- One at each end of a vertical slide's travel: a soft touch first, then a hard limit.
- Datum: middle of the travel, on the face of the plate that carries the rail.
- The slide's end arrives at 90 mm and must meet metal by 91.5 mm. Its edge spans 16 to 24 mm above the plate and, sideways, 32 to 51.5 mm from the plate's middle.
- Sideways, a guide block passes at 37 mm from the plate's middle and the housing begins at 52.8 mm.
- The plate has two M4 clearance holes, 96 and 106 mm from the datum and 45 mm from its middle, screwed from behind.
- Buffer to be held: polyurethane, 10 mm across and 10 mm long, with an M4 stud 10 mm long.
- Load: 4.2 kg at 250 mm/s, then up to 200 N of steady push.
- Needed: 600 a year.

The impact is only 4.2 x 0.25² / 2 = 0.13 J, so the steady 200 N counts. It acts 20 mm above the plate, and two M4 screws in the base hold it with about 250 N in the more loaded one.

I mill a 6061 block, 19 x 15 x 28 mm. The 15 mm width leaves 0.5 mm to the passing guide block and 0.3 mm to the housing. The buffer sits in a counterbore 12 mm wide and 8.5 mm deep, so 1.5 mm of it stands out; after that the slide's edge meets the block's face. The counterbore's centre is 20 mm up, at the middle of that edge. Behind it 10.5 mm of metal remains, enough thread for the whole stud, which sets the length of 19 mm.

The model, in FreeCAD:

```python
"""Z stop.

The origin is the middle of its foot, 101 mm from the middle of the travel and 45 mm from the plate's middle.
x points toward the middle of the travel, z away from the plate.
"""

import FreeCAD as App
import Part
from FreeCAD import Vector


def grid(us, vs):
    return [(u, v) for v in vs for u in us]


def pair(half, middle=0):
    return (middle - half, middle + half)


DOWN = Vector(0, 0, -1)
RIGHT = Vector(1, 0, 0)
PITCH = {3: 0.5, 4: 0.7, 5: 0.8, 6: 1, 8: 1.25}
BUFFER_L = 10
BUFFER_BORE = 12
BUFFER_GIVE = 1.5
BUFFER_Z = 20
Z_STOP, Z_STOP_SCREWS = (19, 15, 28), grid(pair(5), [0])


def drill(shape, places, way, d, depth):
    """Holes into the face that looks toward way."""
    return shape.cut([Part.makeCylinder(d / 2, depth, p, way * -1) for p in places])


def tap(shape, places, way, d, depth):
    """A blind thread over a core hole three pitches deeper."""
    shape = drill(shape, places, way, d, depth)
    return drill(shape, places, way, d - PITCH[d], depth + 3 * PITCH[d])


long, wide, high = Z_STOP
stop = Part.makeBox(long, wide, high, Vector(-long / 2, -wide / 2, 0))
buffer = [Vector(long / 2, 0, BUFFER_Z)]
stop = drill(stop, buffer, RIGHT, BUFFER_BORE, BUFFER_L - BUFFER_GIVE)
stop = drill(stop, buffer, RIGHT, 4, long)
stop = tap(stop, [Vector(x, y, 0) for x, y in Z_STOP_SCREWS], DOWN, 4, 8)

result = stop
Part.show(result)
```
